- Takes torque from a gearbox inside a wet-running robot to a track wheel's hub outside.
- Datum: outer face of the outer bearing; z outboard.
- Bearings, 12 mm bore and 5 wide: z −57 to −52 and −5 to 0.
- Gearbox: hollow 12 mm shaft with a keyway, from z −66 to −106.
- Lip seal for a 14 mm shaft: z 0.5 to 7.5.
- Hub: 12 mm bore with a keyway, from z 9 to 30. An M4 screw in the shaft's end must pull the wheel against it.
- Keys to be used: 4 × 4 × 18, 2.5 mm deep in the shaft.
- Torque 10 N m rated, 16 peak, at 12 rpm. Track pull 300 N at z 24.
- The shaft must not creep either way through its bearings.
- Four a year.

Torque governs at the keyways. The largest circle left beside one is about 9.5 mm across, where 16 N m gives some 96 MPa of shear. Stainless 303 stands about 140 and resists the water at the seal. The pull bends the shaft most at the outer bearing: 300 N × 26.5 mm on a 12 mm section is 47 MPa.

One collar, 14 mm across and 9 long, does three jobs. It stops against the outer bearing, the seal runs on it, and the hub lies against its far side. A circlip groove behind the inner bearing holds the shaft the other way, with at most 0.2 mm of play.

The bearings sit on 12 mm, while the gearbox and hub ends are 11.97, so those slide on. The shaft reaches 25 mm into the gearbox, enough for the whole key. It ends 0.5 mm inside the hub's face, so the M4 screw clamps the wheel and not the shaft. Everything but the two keyways is turned.

The model, in build123d:

```python
"""Drive shaft."""

import math
from build123d import *

HUB_Y = 220
SHAFT_END = 240.5
SHAFT_D, SHAFT_SEAT_D, END_THREAD, END_HOLE = 12, 11.97, 8.5, 11.5
DRIVE_SHAFT_Y = 120
MOTOR_KEY_Y = 132
HUB_KEY_Y = 230
KEY = (18, 4, 4)
KEY_SUNK = 2.5
CLIP_D = 11.5
CLIP_GROOVE = 1.1
END_PLAY = 0.1
BEARING_6801 = (12, 21, 5)
SHAFT_SEAL = (14, 24, 7)
INNER_BEARING_Y = 154
OUTER_BEARING_Y = 206
COLLAR_Y = OUTER_BEARING_Y + BEARING_6801[2]
CUT = Mode.SUBTRACT


def rod(d, start, end, at=(0, 0), axis="z", mode=Mode.ADD):
    """A cylinder along an axis; at gives the two other coordinates in the order x, y, z."""
    mid = (start + end) / 2
    place, turn = {"x": ((mid, *at), (0, 90, 0)), "y": ((at[0], mid, at[1]), (90, 0, 0)), "z": ((*at, mid), (0, 0, 0))}[axis]
    with Locations(place):
        return Cylinder(d / 2, abs(end - start), rotation=turn, mode=mode)


def outline(points, plane=Plane.XY, radius=0):
    with BuildSketch(plane) as sketch:
        Polygon(*points, align=None)
        if radius:
            fillet(sketch.vertices(), radius)
    return sketch.sketch


def spin(*profile, mode=Mode.ADD):
    """Turns a profile of radius and height about z."""
    return revolve(outline(profile, Plane.XZ), axis=Axis.Z, mode=mode)


def drilled(d, mouth, depth):
    """A blind hole along z that ends in a drill's point; a negative depth goes down."""
    point = math.copysign(d / 2 / math.tan(math.radians(59)), depth)
    spin((0, mouth), (d / 2, mouth), (d / 2, mouth + depth), (0, mouth + depth + point), mode=CUT)


def clip_groove(bearing):
    """Radius and height of a circlip's groove, from below, under the bearing's face at this height."""
    top = bearing - END_PLAY
    return [(SHAFT_SEAT_D / 2, top - CLIP_GROOVE), (CLIP_D / 2, top - CLIP_GROOVE), (CLIP_D / 2, top), (SHAFT_D / 2, top)]


def axle_shaft(start, *keys):
    """Its origin is the collar that meets the outer bearing; the seal runs on the collar, and the hub lies against it."""
    seat, collar = SHAFT_SEAT_D / 2, SHAFT_SEAL[0] / 2
    foot, hub, end = (y - COLLAR_Y for y in (start, HUB_Y, SHAFT_END))
    with BuildPart() as shaft:
        spin((0, foot), (seat - 0.5, foot), (seat, foot + 0.5), *clip_groove(INNER_BEARING_Y - COLLAR_Y), (SHAFT_D / 2, 0), (collar, 0), (collar, hub - 0.3), (collar - 0.3, hub),
             (seat, hub), (seat, end - 0.5), (seat - 0.5, end), (0, end))
        with Locations(*[key_place(y - COLLAR_Y) for y in keys]):
            add(make_key(), mode=CUT)
        rod(4, end - END_THREAD, end, mode=CUT)
        drilled(3.3, end, -END_HOLE)
    return shaft.part


def key_place(z=0):
    return radial(SHAFT_D / 2 - KEY_SUNK, z)


def make_key():
    with BuildPart() as key:
        with BuildSketch():
            SlotOverall(*KEY[:2])
        extrude(amount=KEY[2])
    return key.part


def radial(r, z=0):
    return Pos(r, 0, z) * Rot(0, 90, 0)


result = axle_shaft(DRIVE_SHAFT_Y, MOTOR_KEY_Y, HUB_KEY_Y)
```
